This part turns a robot's head: it takes the pan servo's torque up through two bearings to the neck brackets. All heights are from the servo's top face.

- Servo horn: top at 5 mm, with a pilot hole 8 mm wide and 2 mm deep, and four M3 threads on a 13 mm circle.
- Two bearings of 20 mm bore, with a loose 4 mm spacer between their inner rings, fill heights 5 to 23 mm. The inner rings are 23.8 mm outside, and have to be clamped.
- The fixed housing round them ends at 26 mm, with a 27 mm opening at the top.
- Two neck brackets of 2 mm sheet stand side by side at height 34 mm. Together they repeat the horn's four holes, and each has one more M3 hole, 18 mm out to its own side.
- It must come out by hand for repair.
- Torque up to 7 N m, overturning 1 N m. Yearly need: one.

The part is round throughout, so it is turned from 6061 in two set-ups.

The journal is 19.98 mm, which slides into the bearings by hand. It is 17.5 mm long, from height 5.5 to 23 mm, which is 0.5 mm less than the nominal stack of two bearings and spacer. Each bearing may be 0.12 mm narrower than its 7 mm, so a journal of the full 18 mm could land on the horn first and leave the inner rings 0.24 mm loose; this one still clears the horn by 0.26 mm then. Above it a 23 mm collar bears on the inner ring and clears the housing's 27 mm opening by 2 mm all round. Four long screws through 3.4 mm holes pull brackets, spindle and inner rings down on the horn together. A 7.97 mm stub, which reaches 1.5 mm into the horn, centres it there.

At 7 N m each of the four screws would take 7,000/(4 × 6.5) = 270 N across, if friction gave nothing. M3 screws stand that.

The flange is 48 mm wide and 7 mm thick, from height 27 to 34 mm, so it runs 1 mm above the housing. Two M3 threads near its rim, 18 mm out, hold each bracket's outer part down.

The part in build123d (millimetres):

```python
"""Neck spindle, drawn upside down: z = 0 is the servo's top face, and a height of 5 mm is z = -5."""

import math
from build123d import *

X = Vector(1, 0, 0)
STOUT = 2
HEAVY = 3
CLEAR = {3: 3.4, 4: 4.5, 5: 5.5, 6: 6.6}
LEAD_IN = 0.5
BEARINGS = {"6004": (20, 42, 12, 27), "6001": (12, 28, 8, 17.1), "6804": (20, 32, 7, 23.8), "6801": (12, 21, 5, 14.9), "608": (8, 22, 7, 12.5)}  # bore, outside, width, inner ring
SLIDING = 0.02  # comes off a journal that slides into its bearings
HORN_H = 5
HORN_PCD = 13
HORN_PILOT = (8, 2)
BLOCK_H = 26
BLOCK_LIP = (27, 3)
SPINDLE_COLLAR = 23
TWIST_STACK = 36
SPINDLES = {"Arm": (56, HEAVY), "Wrist": (40, 0), "Neck": (48, STOUT)}  # flange, and the sheet that lies on it
FORK_SCREW_Y, NECK_SCREW_Y = 21, 18  # screws near the flange's rim
WRIST_SCREW_Z = -4.5


def spot(point, normal, x=None):
    """A place on a face, with z along its normal."""
    return Location(Plane(Vector(point), x_dir=x, z_dir=normal))


def ring_of(pcd, count=4, start=45):
    return [(pcd / 2 * math.cos(a), pcd / 2 * math.sin(a)) for a in (math.radians(start + 360 * k / count) for k in range(count))]


def holes(spots, d, depth):
    with Locations(*spots):
        Hole(d / 2, depth)


def turned(points):
    """Revolves a section of (diameter, z) or (diameter, z, chamfer) about z."""
    with BuildSketch(Plane.XZ) as section:
        Polygon(*[(p[0] / 2, p[1]) for p in points], align=None)
        for d, z, size in [p for p in points if len(p) > 2]:
            chamfer(section.vertices().sort_by_distance((d / 2, z, 0))[0], size)
    revolve(section.sketch, Axis.Z)


HORN_SPOTS = ring_of(HORN_PCD)
WRIST_SCREWS = [spot((s * (SPINDLES["Wrist"][0] / 2 + 4), 0, WRIST_SCREW_Z), s * X) for s in (-1, 1)]
kind = "Neck"

(d, sheet), journal, collar = SPINDLES[kind], BEARINGS["6804"][0] - SLIDING, BLOCK_LIP[1] - BLOCK_H
pilot, top = HORN_PILOT[0] - 0.03, HORN_PILOT[1] - 0.5 - HORN_H
end = -HORN_H - 0.5  # the journal stops short of the horn, so that the inner rings are clamped even if the bearings are narrow
with BuildPart() as part:
    turned([(0, top), (pilot, top, LEAD_IN), (pilot, end), (journal, end, LEAD_IN), (journal, collar), (SPINDLE_COLLAR, collar), (SPINDLE_COLLAR, -BLOCK_H - 1), (d, -BLOCK_H - 1, LEAD_IN), (d, sheet - TWIST_STACK, LEAD_IN), (0, sheet - TWIST_STACK)])
    holes(HORN_SPOTS, CLEAR[3], TWIST_STACK)
    if kind != "Wrist":
        holes([(s * FORK_SCREW_Y, 0, -BLOCK_H) if kind == "Arm" else (0, s * NECK_SCREW_Y, -BLOCK_H) for s in (-1, 1)], 3, TWIST_STACK - BLOCK_H)
    else:
        holes([Pos(0, 0, -BLOCK_H - 1) * p for p in WRIST_SCREWS], 3, 15)

result = part.part
```
